Background: a clamp jaw is moved by turning a captive sleeve, and this piece links the two. Datum: the jaw's flat back, with the sleeve's axis square to it.

Requirements:
- Run in the sleeve's M4 left-hand thread, pitch 0.7 mm. The sleeve is 16.4 mm long, open at both ends, with a 90° countersink, 5.4 mm wide, facing the jaw; it is 0.7 mm deep at the thread's roots and 1.1 mm at its crests.
- Keep at least one diameter of thread engaged while the gap between jaw and sleeve varies from 0.4 to 7.4 mm. The jaw must be able to close right up to the sleeve.
- Stand out of the sleeve's far end by 1 mm at most.
- Be anchored for life in a zinc casting that is 3.9 mm thick behind its tooth roots, against the thread's friction torque and against being pulled out.
- Carry 520 N of thrust toward the sleeve.
- Indoor use, −40 to 100 °C; 60,000 pieces a year.

Length comes first. At a 7.4 mm gap a 17 mm stud leaves 17 − 7.4 − 1.1 − 0.3 = 8.2 mm in full thread, more than two diameters. With the jaw against the sleeve it stands out only 0.6 mm.

The anchor is a head 7 mm across and 1.3 mm thick, sunk so that its front lies 2.8 mm below the jaw's back. That leaves 1.1 mm of zinc in front of it and 1.5 mm behind. A knurl on the head takes the torque. The neck is 4.6 mm.

The full thread starts just over 1 mm from the jaw's back. The short plain length before it drops into the sleeve's countersink, so that the jaw closes right up to the sleeve. For this it is relieved to 3.09 mm, less than the 3.24 mm across the crests of the sleeve's thread. Left as thick as the blank for the rolled thread, 3.55 mm, it would stop the jaw about 0.1 mm short: it runs to 1.05 mm from the jaw's back, while the 90° countersink has narrowed to 3.55 mm at (5.4 − 3.55) / 2 = 0.93 mm.

Under 520 N the thread's 8.8 mm² sees 59 MPa, and the relief's 7.5 mm² sees 69 MPa. I cold head the stud in 23MnB4, roll knurl, relief and thread, which wastes no metal at this volume, then harden it to class 8.8 and zinc-plate it.

The part in CadQuery (millimetres):

```python
"""Jaw stud."""

import cadquery as cq

THREAD, PITCH, STUD_L, STUD_SUNK, STUD_HEAD, STUD_NECK = 4, 0.7, 17, 2.8, (7, 1.3), 4.6
STUD_RELIEF = THREAD - 1.3 * PITCH  # passes inside the crests of the sleeve's thread
RUN_OUT = 1.5 * PITCH


def stud_profile(thread):
    """Half section (r, z): the jaw's back is z = 0, the thread points up."""
    r, head, under = thread / 2, STUD_HEAD[0] / 2, STUD_HEAD[1] - STUD_SUNK
    return [(0, -STUD_SUNK), (head - 0.3, -STUD_SUNK), (head, 0.3 - STUD_SUNK), (head, under), (STUD_NECK / 2, under), (STUD_NECK / 2, 0),
            (STUD_RELIEF / 2, 0.4), (STUD_RELIEF / 2, RUN_OUT), (r, RUN_OUT + 0.2), (r, STUD_L - 0.3), (r - 0.3, STUD_L), (0, STUD_L)]


stud = (
    cq.Workplane("XZ")
    .polyline(stud_profile(THREAD))
    .close()
    .revolve(360, (0, 0, 0), (0, 1, 0))
)

result = stud
```
